Along each side of a survey boat's central pool, a raised border must separate the opening from the upper edge of a sloping solar panel and stiffen the 4 mm ledge below it. It stands on that ledge between two end walls 550 mm apart; the pool side of its room is 223 mm from the centre line, and the panel's frame comes to 246 mm. At 243 mm out, the deck line that it continues lies 22 mm above the ledge at the end walls and 39 mm above it in the middle. The ledge can bring it 49 N, all at a point 77 mm from one end, and hands, cables and vials pass over it in sun and rain. Eight a year.

A straight bar with a cambered top suits the router. I cut it from ASA plate, which bonds to the ASA round it, and use the plate's 20 mm as the border's width. That leaves about 3 mm to the panel's frame.

The length is 549.8 mm, with 0.1 mm for glue at each end. One arc forms the top, 22 mm high at the ends and 39 mm in the middle, so the deck's line runs on across the opening. The flat underside gives the ledge a glue face 20 mm wide.

With 49 N at 77 mm from one end, the moment is 49 × 77 × 473 / 550 = 3.2 N m. The bar is about 30 mm high there, so the stress is about 1.1 MPa, low enough for a load that stays on.

The upper edge toward the pool is rounded to 5 mm, because cables and hands pass over it.

The part in CadQuery (millimetres):

```python
"""Ridge. Border between the pool and a panel's upper edge.

Drawn lying on its side: x runs along the bar from its middle, y up from the ledge,
and z from the panel's side (243 mm from the boat's centre line) toward the pool.
"""

import math
import cadquery as cq

LENGTH, BEAM = 1500, 1500
BOND = 0.1
SHEER = 368  # height of the deck's lower edge
CROWN_MID, CROWN_END = 695, 550  # height of the deck on the centre line
EDGE_MID, EDGE_END = 405, 392  # and along its sides
BLUNT_ACROSS, BLUNT_ALONG = 0.2, 0.6  # how round the crown is
ARCH_Y, ARCH_Z = 708, 520  # half the width, and the top, of the arch cut into each end of the deck
ARCH_R = (ARCH_Y ** 2 + (ARCH_Z - SHEER) ** 2) / (2 * (ARCH_Z - SHEER))
RECESS_X = 275
LEDGE_Z, LEDGE_Y = 592, 223  # stepped rim of the moon pool
REBATE_Y = (243, 727)
RIDGE_W, RIDGE_R = REBATE_Y[0] - LEDGE_Y, 5


def arch(u, blunt):
    """1 on the crown (u = 0) and 0 at the edge (u = 1): straight flanks under a round top."""
    return (math.hypot(1, blunt) - math.hypot(u, blunt)) / (math.hypot(1, blunt) - blunt)


def camber(x, v):
    """The cross-section: flat flanks for the panels amidships, running out into a circular arc at the ends."""
    end = (math.sqrt(ARCH_R ** 2 - (v * ARCH_Y) ** 2) - ARCH_R) / (ARCH_Z - SHEER) + 1
    share = (2 * x / LENGTH) ** 2
    return (1 - share) * arch(v, BLUNT_ACROSS) + share * end


def deck_z(x, y):
    crown = CROWN_END + (CROWN_MID - CROWN_END) * arch(2 * x / LENGTH, BLUNT_ALONG)
    edge = EDGE_MID + (EDGE_END - EDGE_MID) * (2 * x / LENGTH) ** 2
    return edge + (crown - edge) * camber(x, 2 * y / BEAM)


half = RECESS_X - BOND
left, middle, right = [(x, deck_z(x, REBATE_Y[0]) - LEDGE_Z) for x in (-half, 0, half)]
ridge = (
    cq.Workplane("XY")
    .moveTo(*left)
    .threePointArc(middle, right)
    .lineTo(half, 0)
    .lineTo(-half, 0)
    .close()
    .extrude(RIDGE_W)
    .faces(">Z")
    .edges("%CIRCLE")
    .fillet(RIDGE_R)
)

result = ridge
```
